Wires run through the middle of a greased gear room in a robot's elbow. We need a lining that keeps the grease off them and turns with the forearm, ±190° at up to 400°/s.

Distances are backward from the rear face of the hub that carries it. The hub has a 46 mm bore from 19 mm inside (−19) to 3.5 mm inside (−3.5), with a shoulder at the inner end. A ring gear with a 47 mm bore is slipped on from behind. A fixed lip seal, 45 × 55 × 5, lies between 80.5 and 85.5; the part enters it blind at assembly. Space ends at 101. The wires make a 7.5 mm bundle, and their connectors go on later. There is no load beyond the seal's drag. 1,500 a year are wanted.

The lip seal decides the material: it needs a hard, ground track, so I use C45 tube, turned, hardened to 48 HRC and ground. Rubbing speed is low, π × 0.045 × 67 rpm / 60 = 0.16 m/s.

The front end is 46.07 mm across for a press fit of 0.07 mm in the hub, so no screw or glue is needed and the joint holds grease. Behind it the tube drops to 44 mm, which leaves 1.5 mm all round inside the ring gear. The track is 45 mm across and 15 mm long, so the seal sits well within it. A cone 5 mm long, down to 41.5 mm, leads the pipe into the lip without turning it over.

The bore is 39 mm throughout, which leaves a wall of 2.5 mm, thinning to 1.25 mm at the cone's tip, and ample room for the loose wires to twist. The pipe is 115 mm long and ends 96 mm behind the hub's face. Blackening protects the rest.

CAD program (build123d, mm):

```python
"""J4 pipe. Its axis is z, pointing forward; the hub's rear face, from which the brief measures backward, lies at z = 146."""

import math
from typing import NamedTuple
from build123d import *

class Flat(NamedTuple):
    """A milled face or pocket: all that stands over the outline, up to a height, is cut away."""

    face: str
    level: float
    outline: list
    height: float


class Turned(NamedTuple):
    """A round piece: (diameter, z) along its outside and its inside, and the diameters that are ground."""

    outside: list
    inside: list = ()
    ground: tuple = ()
    edge: float = 0.4


def steps(z, *lengths):
    """A stepped profile from z: each (diameter, z at which it ends)."""
    profile = []
    for d, end in lengths:
        profile += [(d, z), (d, end)]
        z = end
    return profile


def seal_track(d, tip, end, cone=(3.5, 5)):
    """A shaft's end that enters a seal against its lip, by a cone to DIN 3760: so much thinner, and so long."""
    return [(d - cone[0], tip), *steps(tip + cone[1], (d, end))]


PITCH = {3: 0.5, 4: 0.7, 5: 0.8, 6: 1, 8: 1.25, 10: 1.5, 12: 1.75}
TAP_DRILL = {3: 2.5, 4: 3.3, 5: 4.2, 6: 5, 8: 6.8, 10: 8.5, 12: 10.2}
PORT_PITCH = 1
GLAND = (2, 1.2)
DRILL_POINT = 140
TAP_RUN_OUT = 2.5  # pitches drilled below a thread
LEAD_IN = 0.5
PIPE_SEAL = (45, 55, 5)
J4_PIPE = Turned(seal_track(PIPE_SEAL[0], 50, 70) + steps(70, (44, 149), (46.07, 165)), steps(50, (39, 165)), (PIPE_SEAL[0], 46.07))
WAYS = {"+X": (1, 0, 0), "-X": (-1, 0, 0), "+Y": (0, 1, 0), "-Y": (0, -1, 0), "+Z": (0, 0, 1), "-Z": (0, 0, -1)}


def across(axis, level):
    """The sketch plane square to an axis."""
    return {"X": Plane.YZ.offset(level), "Y": Plane.XZ.offset(-level), "Z": Plane.XY.offset(level)}[axis[-1]]


def spot(face, level, point=(0, 0), toward=None):
    """A place on a face, its z pointing out of it."""
    toward = toward or ("+Y" if face[1] == "X" else "+X")
    return Plane(across(face, level).from_local_coords(tuple(point)), x_dir=WAYS[toward], z_dir=WAYS[face]).location


def rounded_corners(outline):
    """Each corner (u, v, radius) as the start, middle and end of its arc."""
    for k, (u, v, *radius) in enumerate(outline):
        here, r = Vector(u, v), radius[0] if radius else 0
        a, b = ((Vector(*other[:2]) - here).normalized() for other in (outline[k - 1], outline[(k + 1) % len(outline)]))
        half = math.radians(a.get_angle(b)) / 2
        yield (here + a * (r / math.tan(half)), here + (a + b).normalized() * (r / math.sin(half) - r), here + b * (r / math.tan(half))) if r else (here,)


def profile(outline, plane=Plane.XY):
    """The face inside a polygon with rounded corners."""
    corners, edges = list(rounded_corners(outline)), []
    for corner, following in zip(corners, corners[1:] + corners[:1]):
        if len(corner) == 3:
            edges.append(Edge.make_three_point_arc(*corner))
        if (following[0] - corner[-1]).length > 1e-6:
            edges.append(Edge.make_line(corner[-1], following[0]))
    return plane * Face(Wire(edges))


def prism(outline, axis, start, end, taper=0, mode=Mode.ADD):
    """Extrudes an outline along an axis; with a taper it narrows toward its end."""
    way = Vector(WAYS["+" + axis]) * math.copysign(1, end - start)
    face = profile(outline, across(axis, start))
    return extrude(face if face.normal_at().dot(way) > 0 else -face, abs(end - start), taper=taper, mode=mode)


def spin(section, mode=Mode.ADD):
    """Revolves (diameter, z) points about z."""
    return revolve(profile([(d / 2, z) for d, z in section], Plane.XZ), Axis.Z, mode=mode)


def thread_of(holes):
    """Pitch and tap drill."""
    return (PORT_PITCH, holes.d - PORT_PITCH) if holes.kind == "port" else (PITCH[holes.d], TAP_DRILL[holes.d])


def ream_drill(d):
    return d - (0.2 if d < 13 else 0.25)


def hole_section(holes):
    """(diameter, z) round one hole, below its face."""
    d, depth = holes.d, holes.depth
    point = math.tan(math.radians(90 - DRILL_POINT / 2)) / 2
    if holes.kind == "groove":
        return [(d - 2 * GLAND[0], 0), (d, 0), (d, -depth), (d - 2 * GLAND[0], -depth)]
    if holes.kind in ("tap", "port"):
        pitch, core = thread_of(holes)
        floor = depth + TAP_RUN_OUT * pitch
        return [(0, 0), (d, 0), (d, -depth), (core, -depth), (core, -floor), (0, -floor - core * point)]
    if holes.kind == "ream":
        core = ream_drill(d)
        return [(0, 0), (d, 0), (d, -depth), (core, -depth), (core, -depth - 1), (0, -depth - 1 - core * point)]
    if holes.kind == "seat":
        return [(0, 0), (d + 2 * LEAD_IN, 0), (d, -LEAD_IN), (d, -depth), (0, -depth)]
    return [(0, 0), (d, 0), (d, -depth), (0, -depth - d * point * (holes.kind == "drill"))]


def machine(cuts):
    """Cuts flats and holes out of the piece that is being built."""
    for cut in cuts:
        if isinstance(cut, Flat):
            prism(cut.outline, cut.face[1], cut.level, cut.level + cut.height * int(cut.face[0] + "1"), mode=Mode.SUBTRACT)
        else:
            hole = spin(hole_section(cut), Mode.PRIVATE)
            add([spot(cut.face, cut.level, point) * hole for point in cut.points], mode=Mode.SUBTRACT)


def turned_section(piece):
    """(diameter, z) round a turned piece, up its outside and down its inside, with square edges chamfered."""
    ends = [(0, piece.outside[0][1]), (0, piece.outside[-1][1])]
    ring = [Vector(d / 2, z) for d, z in [*piece.outside, *(piece.inside or ends)[::-1]]]
    section = []
    for k, here in enumerate(ring):
        a, b = here - ring[k - 1], ring[(k + 1) % len(ring)] - here
        if here.X > 0 and a.cross(b).Z > 0 and abs(a.dot(b)) < 1e-6 and min(a.length, b.length) > 2.2 * piece.edge > 0:
            section += [here - a.normalized() * piece.edge, here + b.normalized() * piece.edge]
        else:
            section.append(here)
    return [(round(2 * p.X, 4), round(p.Y, 4)) for p in section]


piece = J4_PIPE
cuts = ()

with BuildPart() as part:
    spin(turned_section(piece))
    machine(cuts)

result = part.part
```
